A lock nut holds two angular contact bearings on a ball screw. This small piece passes the nut's force to the bearings' inner rings.

The journal is 8 mm in diameter and reaches 7 mm past the rear bearing; its M8 x 1 thread starts 0.5 mm behind the ring. The nut is 4 mm thick, 13 across flats and about 15 over its corners. The inner ring is 12.5 mm outside. The bearing's shields begin just beyond that and lie 0.5 mm below the ring's face; they stand still and must not be touched. A fixed gland with an 18 mm bore surrounds everything.

The screw turns at up to 1,200 rpm. When a jammed tool pulls it forward, 2,300 N passes through this piece. It runs in light grease. Yearly need: 500.

Pressed straight on the bearing, the nut's 13 mm face would turn 0.5 mm from the still shields. A plain ring of 12 mm outside diameter bears on the inner ring only and moves the nut 2 mm away. With the 4 mm nut, that uses 6 of the journal's 7 mm.

I turn it from C45, ream the bore to 8 mm and part it off. Both faces are then ground parallel, since a tilted face would bend the journal and load the balls unevenly. Blackening gives light rust protection.

All edges are broken by 0.3 mm, except the bore's at one end. At the smaller face, between 8.6 and 11.4 mm, the area is 44 mm². The jam load gives 2,300/44 = 52 MPa, low for this steel.

CAD program (FreeCAD, mm):

```python
"""Bearing collar."""

import FreeCAD as App
import Part
from FreeCAD import Vector

EDGE = 0.3  # broken edges
BEARING_BORE = 8
COLLAR_D, COLLAR_L = 12, 2


def rims(part, d, *levels):
    """The circular edges of that diameter at those heights."""
    return [e for e in part.Edges if isinstance(e.Curve, Part.Circle) and abs(2 * e.Curve.Radius - d) < 1e-3 and any(abs(e.Curve.Center.z - z) < 1e-3 for z in levels)]


collar = Part.makeCylinder(COLLAR_D / 2, COLLAR_L)
collar = collar.cut(Part.makeCylinder(BEARING_BORE / 2, COLLAR_L + 2, Vector(0, 0, -1)))
collar = collar.makeChamfer(EDGE, rims(collar, COLLAR_D, 0, COLLAR_L) + rims(collar, BEARING_BORE, COLLAR_L))

result = collar
Part.show(result)
```
